Two rotor cages of a drone fold down 90° beside each other. This part joins their hinge pins at one end and fixes them to the body. Datum (mm): midway between the hinge lines, at their height; y 0 at the cage lugs' ends, positive away from them; z up.
- Pins: 3 across at x ±13.5, turning with the cages; underside of heads at y 6.55.
- Greased acetal cams on the pins turn too, pushed toward +y by 33 to 39 N. Face y 2.2; two opposite teeth, 0.8 high, radius 2.4 to 4, tip 12° wide, flanks 25°. They must keep each cage pressed against its stop, level and folded.
- Body: bosses 4.3 across at (±5.5, 2.5), ending z 3.3; 1.7 x 8 screws from below.
- Folded cages' heels arrive at z −6.5, y −2.4 to 0, |x| 0.3 to 9.5, pressing up with 5 N; stop them there.
- In flight each pin pulls outward with 18 N.
- Circuit board at z 4.8.
- 60,000 a year.

The pins pull outward equally, so a straight bar between them lets the two 18 N pulls cancel without loading the body's screws. I make it a plate 4 mm thick, from y 2.5 to 6.5, with round ears and 3.2 mm pin holes.

The cams slide on its inner face, which carries two pairs of notches at each pin. The pairs lie 8° beyond level and 8° beyond folded. A cam therefore never reaches the bottom of its notch; it stays on a flank and keeps turning the cage against the stop.

Glass-filled nylon holds the notches' edges under the springs and runs well against greased acetal.

A deck 3.2 mm thick takes the two screws. Its 1 mm deep sockets fit over the body's bosses and place the part, and its top stays 0.5 mm under the circuit board. A foot, 6.2 mm wide, hangs on a web with its underside at z −6.5 and stops both heels. The mould opens along the hinge line, and one slide forms the screw holes.

The part in FreeCAD (millimetres):

```python
"""Hinge yoke. The brief's datum lies here at x 0, y 52, z 13.2; the axes point the same way."""

import math
import FreeCAD as App
import Part
from FreeCAD import Vector

BOTH = (1, -1)
DRAFT = 0.6  # degrees, on long faces
HINGE_X, HINGE_Z, FOLD = 13.5, 13.2, 90  # the cages fold down, floor to floor
HOLE = 2
LUG_R = 4.3
LUG_TOP = HINGE_Z + LUG_R
HEEL_X = 20
LEAD_IN = 0.3
CAM_TOOTH, CAM_TOOTH_R = 0.8, (2.4, 4)
CAM_TIP, CAM_RAMP, CAM_BIAS = 12, 25, 8  # degrees: a tooth's tip, its flank, which rises at 30, and how far past each stop its notch lies
PIN_BORE = 3.2
YOKE_Y, YOKE_DECK, YOKE_DECK_T, YOKE_FOOT = (54.5, 58.5), (8.6, 51.4), 3.2, (3.1, 49)
YOKE_SCREW, YOKE_BOSS_D, YOKE_SOCKET = (5.5, 54.5), 4.3, 1


def lean(height, angle=DRAFT):
    return abs(height) * math.tan(math.radians(angle))


def polar(radius, angle):
    return radius * math.cos(math.radians(angle)), radius * math.sin(math.radians(angle))


def outline(points):
    points = [Vector(*p) for p in points]
    return Part.makePolygon(points + points[:1])


def pad(xs, ys, root, tip, draft=DRAFT, plane=App.Placement()):
    """A block or pocket that has these sizes at its root and narrows toward its tip."""
    (x0, x1), (y0, y1) = sorted(xs), sorted(ys)
    ends = [[(x0 + d, y0 + d, z), (x1 - d, y0 + d, z), (x1 - d, y1 - d, z), (x0 + d, y1 - d, z)] for z, d in ((root, 0), (tip, lean(tip - root, draft)))]
    return Part.makeLoft([outline(end) for end in ends], True, True).transformed(plane.toMatrix())


def peg(at, d, root, tip, draft=DRAFT, plane=App.Placement()):
    """A round boss or hole that is d across at its tip and widens toward its root."""
    (z0, r0), (z1, r1) = sorted(((root, d / 2 + lean(tip - root, draft)), (tip, d / 2)))
    return Part.makeCone(r0, r1, z1 - z0, Vector(*at, z0)).transformed(plane.toMatrix())


def span(half, middle=0):
    return middle - half, middle + half


ALONG_Y = App.Placement(Vector(0, 0, 0), App.Rotation(Vector(1, 1, 1), 240))  # sizes are (z, x), depth is y
FOOT_Z = HINGE_Z + HINGE_X - HEEL_X


def cam_teeth(angle, base, more=0):
    """Two opposite teeth with helical flanks, standing on y = base; more enlarges them to notches."""
    inner, outer = CAM_TOOTH_R[0] - 2 * more, CAM_TOOTH_R[1] + 6 * more
    teeth = []
    for middle in (angle, angle + 180):
        rows = [(base + rise, CAM_TIP / 2 + CAM_RAMP * (1 - rise / CAM_TOOTH)) for rise in (-0.15, CAM_TOOTH + more)]
        teeth.append(Part.makeLoft([outline([(*polar(r, middle + way * half), y) for r, way in ((inner - 1, 1), (outer + 1.5, 1), (outer + 1.5, -1), (inner - 1, -1))]) for y, half in rows], True, True))
    # the ring's seam lies midway between the teeth
    limits = ring(2 * outer, 2 * inner, base - 1, base + 2 * CAM_TOOTH).rotated(Vector(0, 0, 0), Vector(0, 0, 1), angle + 90)
    return teeth[0].fuse(teeth[1]).common(limits).transformed(ALONG_Y.toMatrix())


def yoke_notches():
    """The notches lie a little past both stops, so that the cams stay on their flanks and hold the cage against the stop without play."""
    return [cam_teeth(side * angle, YOKE_Y[0], 0.1).translated(Vector(side * HINGE_X, 0, HINGE_Z)) for side in BOTH for angle in (-CAM_BIAS, FOLD + CAM_BIAS)]


def make_hinge_yoke():
    """Carries one pin and one notched face for each wing, and the foot that stops both when folded"""
    under, ear = LUG_TOP - YOKE_DECK_T, LUG_R - 0.1
    solids = [
        pad((HINGE_Z - ear + 0.3, LUG_TOP), span(HINGE_X), *YOKE_Y, plane=ALONG_Y),
        pad((under, LUG_TOP), span(YOKE_DECK[0]), YOKE_Y[0], YOKE_DECK[1], plane=ALONG_Y),
        pad((FOOT_Z, FOOT_Z + 3), span(YOKE_FOOT[0]), YOKE_Y[0], YOKE_FOOT[1], plane=ALONG_Y),
        pad((FOOT_Z + 2, under + 1), span(1.4), YOKE_Y[0], YOKE_FOOT[1], plane=ALONG_Y),
    ]
    cuts = []
    for side in BOTH:
        axis = (HINGE_Z, side * HINGE_X)
        # the ear's seam is turned inward, into the block
        solids.append(peg(axis, 2 * ear, *YOKE_Y, plane=ALONG_Y).rotated(Vector(side * HINGE_X, 0, HINGE_Z), Vector(0, 1, 0), -90 * side))
        cuts.append(peg(axis, PIN_BORE, *YOKE_Y[::-1], plane=ALONG_Y))
        cuts.append(peg(axis, PIN_BORE - 0.1, YOKE_Y[1], YOKE_Y[1] - LEAD_IN, 45, ALONG_Y))
        cuts.append(head_room(side))
    cuts += yoke_notches()
    cuts += yoke_holes()
    yoke = solids[0].multiFuse(solids[1:]).removeSplitter()
    for tool in cuts:
        yoke = yoke.cut(tool)
    return yoke.removeSplitter()


def head_room(side):
    """The way for a yoke screw and its driver."""
    return pad((FOOT_Z, LUG_TOP - YOKE_DECK_T), span(1.9, side * YOKE_SCREW[0]), YOKE_Y[0], YOKE_SCREW[1] + 1.9, 0, ALONG_Y)


def yoke_holes():
    holes = []
    for side in BOTH:
        at = (side * YOKE_SCREW[0], YOKE_SCREW[1])
        holes.append(peg(at, HOLE, LUG_TOP, LUG_TOP - YOKE_DECK_T))
        holes.append(peg(at, YOKE_BOSS_D + 0.15, LUG_TOP + 1, LUG_TOP - YOKE_SOCKET, draft=3))
    return holes


def ring(outer, inner, z0, z1):
    base = Vector(0, 0, z0)
    return Part.makeCylinder(outer / 2, z1 - z0, base).cut(Part.makeCylinder(inner / 2, z1 - z0, base))


result = make_hinge_yoke()
Part.show(result)
```
